Each pin carries the eye of a tie rod on a palletizing arm, overhanging from one side. Distances run from the seat of its flange.

- Support: a 24 mm H7 hole that ends 28 mm from the seat at the worst place. The seat lies in a 47 mm recess with three M5 threads on a 34 circle.
- Rod end: a spherical ball with a 20 mm bore, 25 wide, at 37.5 to 62.5 mm. Its flat faces are 24.5 across.
- The ball must be clamped tight, so that only the eye swings on it. A washer, 26 mm across with a 9 mm hole, closes the free end.
- Load: 13 kN across the ball's middle in a crash, about 3 kN in daily work.
- Quantity: 900 a year.

The ball's middle lies 50 mm from the seat and the support ends at 28, so 13 kN acts on a 22 mm overhang. On the 24 mm body that gives 286 N m and 211 MPa. At the step down to 20 mm the lever is 12.5 mm and the stress 207 MPa, so neither section is the weak one. Heat-treated 42CrMo4 has ample reserve for both.

The step stands at 37.5 mm and backs the ball. The journal ends at 62.1, which is 0.4 short of the ball's outer face, so the washer presses on the ball and not on the pin. An M8 thread in the end pulls it tight.

Both diameters are 0.03 mm under size, so they slide in by hand. A 46 × 4 mm flange takes the three screws. I turn both seats in one chucking, which keeps them in line.

The model, in build123d:

```python
"""Rod pin."""

import math
from typing import NamedTuple
from build123d import *

X, Y, Z = Vector(1, 0, 0), Vector(0, 1, 0), Vector(0, 0, 1)
ADD = Mode.ADD
CUT = Mode.SUBTRACT


def facing(out, x=0, y=0, z=0):
    """The plane through a point whose normal is out."""
    return Plane((x, y, z), x_dir=Y if abs(out.X) == 1 else X, z_dir=out)


def polar(radius, angle):
    return radius * math.cos(math.radians(angle)), radius * math.sin(math.radians(angle))


def ring(pcd, count, start=0):
    return tuple(polar(pcd / 2, start + 360 * k / count) for k in range(count))


class Holes(NamedTuple):
    """Holes sunk into a face. With a pitch they are tapped to depth and drilled three pitches deeper; edge breaks their mouths."""
    face: Plane
    at: tuple
    d: float
    depth: float
    pitch: float = 0
    reamed: bool = False
    flat: bool = False
    edge: float = 0


class Bore(NamedTuple):
    """A stepped seat sunk into a face: (diameter, depth) of each step, widest first, and its lead-in chamfer."""
    face: Plane
    steps: tuple
    lead: float = 1


PITCH = {3: 0.5, 4: 0.7, 5: 0.8, 6: 1, 8: 1.25, 10: 1.5, 12: 1.75, 14: 2, 16: 2}
CLEAR = {3: 3.4, 4: 4.5, 5: 5.5, 6: 6.6, 8: 9, 10: 11, 12: 13.5, 14: 15.5}
CENTRE = ((0, 0),)


def tapped(face, at, size, depth, edge=0):
    return Holes(face, at, size, depth, PITCH[size], edge=edge)


def cleared(face, at, size, depth):
    return Holes(face, at, CLEAR[size], depth)


REAR_PIN, FRONT_PIN = (-228, 108), (120, 160)  # x and z of the two pins in the crank, from its pivot
ROD_Y = -132
SLIP = 0.03  # comes off every spigot and shaft that slides into an H7 seat
PIN_FLANGE_D, PIN_FLANGE_T, PIN_D, PIN_RECESS_D, PIN_RECESS, PIN_PCD = 46, 4, 24, 47, 8, 34
BALL_W = 25
BALL_BORE = 20
TAPER_D = 47
TAPER_W = 15
CUP_W = 11.5
CAGE_ROOM_D = 44
SEAL_W = 7
CAP_PCD = 60
BOSS_W = 30
CRANK_Y = -175
CRANK_T = 24
CRANK_HUB_NEAR, CRANK_HUB_FAR, CRANK_SEAL_D = -214, -142, 42
SPOKE_ANGLE = 103
SPOKE_HOLES = (76, 96)
CRANK_BACK = -157
CRANK_BOSS_W = 36
CRANK_BEARINGS = (-150, -185)  # far face of each
CRANK_HUB = Bore(facing(-Y, y=CRANK_HUB_NEAR), ((TAPER_D, CRANK_BEARINGS[0] - CRANK_HUB_NEAR - TAPER_W + CUP_W),
                                                (CAGE_ROOM_D, CRANK_HUB_FAR - CRANK_HUB_NEAR - SEAL_W), (CRANK_SEAL_D, CRANK_HUB_FAR - CRANK_HUB_NEAR)), 0.5)
CRANK_EYES = [Bore(facing(-Y, x, CRANK_Y - BOSS_W / 2, z), ((PIN_RECESS_D, PIN_RECESS), (PIN_D, CRANK_BOSS_W)), 0.5) for x, z in (REAR_PIN, FRONT_PIN)]
CRANK_HOLES = {
    "cap": tapped(CRANK_HUB.face, ring(CAP_PCD, 4, SPOKE_ANGLE), 5, 11),
    "rear pin": tapped(CRANK_EYES[0].face.offset(-PIN_RECESS), ring(PIN_PCD, 3, 20), 5, 10),
    "front pin": tapped(CRANK_EYES[1].face.offset(-PIN_RECESS), ring(PIN_PCD, 3, 52), 5, 10),
    "rear through": Holes(CRANK_EYES[0].face, ring(PIN_PCD, 1, 140), 4.2, CRANK_BOSS_W + 1),  # for the fixture
    "front through": Holes(CRANK_EYES[1].face, ring(PIN_PCD, 1, 52), 4.2, CRANK_BOSS_W + 1),  # for the fixture
    "spoke": tapped(facing(-Y, y=CRANK_Y - CRANK_T / 2), tuple(polar(r, SPOKE_ANGLE) for r in SPOKE_HOLES), 5, CRANK_BACK - CRANK_Y + CRANK_T / 2),
}


def outline(plane, points, radius=0):
    """A polygon on a plane, with round corners."""
    with BuildSketch(plane) as sketch:
        with BuildLine():
            Polyline(*points, close=True)
        make_face()
        if radius:
            fillet(sketch.vertices(), radius)
    return sketch.sketch


def half_section(points, plane=Plane.XY):
    """The half section of a round piece, from (diameter, height) points, for revolve about the plane's normal."""
    return outline(Plane(plane.origin, x_dir=plane.x_dir, z_dir=-plane.y_dir), [(d / 2, z) for d, z in points])


def turn(points, plane=Plane.XY, mode=ADD):
    revolve(half_section(points, plane), Axis(plane.origin, plane.z_dir), mode=mode)


def seats(holes, lift=0):
    """The place of a screw at each hole, lift above the face."""
    return [holes.face.location * Pos(x, y, lift) for x, y in holes.at]


def drill(*patterns):
    """Cuts holes. Threads are plain, at their major diameter."""
    cutters = []
    for holes in patterns:
        core, floor = holes.d - holes.pitch, -holes.depth - 3 * holes.pitch
        below = [(core, -holes.depth), (core, floor)] if holes.pitch else []
        tip = 0 if holes.flat else 0.3 * core
        mouth = [(holes.d + 2 * holes.edge + 0.4, 0.2), (holes.d, -holes.edge)] if holes.edge else [(holes.d, 0.2)]
        section = half_section([(0, 0.2), *mouth, (holes.d, -holes.depth), *below, (0, floor - tip)])
        cutter = Solid.revolve(section.face(), 360, Axis.Z)
        cutters += [cutter.moved(place) for place in seats(holes)]
    add(cutters, mode=CUT)


def turned(section, *patterns):
    """A piece from its outside and its inside (none if it is solid), with its holes."""
    outside, inside = section
    with BuildPart() as piece:
        turn(outside + (inside[::-1] or [(0, outside[-1][1]), (0, outside[0][1])]))
        if patterns:
            drill(*patterns)
    return piece.part


def pin_section(reach):
    """z = 0 is the seat of the flange; the rod end's ball sits at reach."""
    body, journal, end = PIN_D - SLIP, BALL_BORE - SLIP, reach + BALL_W - 0.4
    return [(PIN_FLANGE_D - 1, -PIN_FLANGE_T), (PIN_FLANGE_D, 0.5 - PIN_FLANGE_T), (PIN_FLANGE_D, 0), (body, 0), (body, reach - 0.5), (body - 1, reach),
            (journal, reach), (journal, end - 1), (journal - 2, end)], []


def pin_holes(reach):
    return {"flange": cleared(facing(-Z, z=-PIN_FLANGE_T), ring(PIN_PCD, 3), 5, PIN_FLANGE_T), "end": tapped(facing(Z, z=reach + BALL_W - 0.4), CENTRE, 8, 16)}


PIN_REACH = ROD_Y - BALL_W / 2 - CRANK_HOLES["rear pin"].face.origin.Y

result = turned(pin_section(PIN_REACH), *pin_holes(PIN_REACH).values())
```
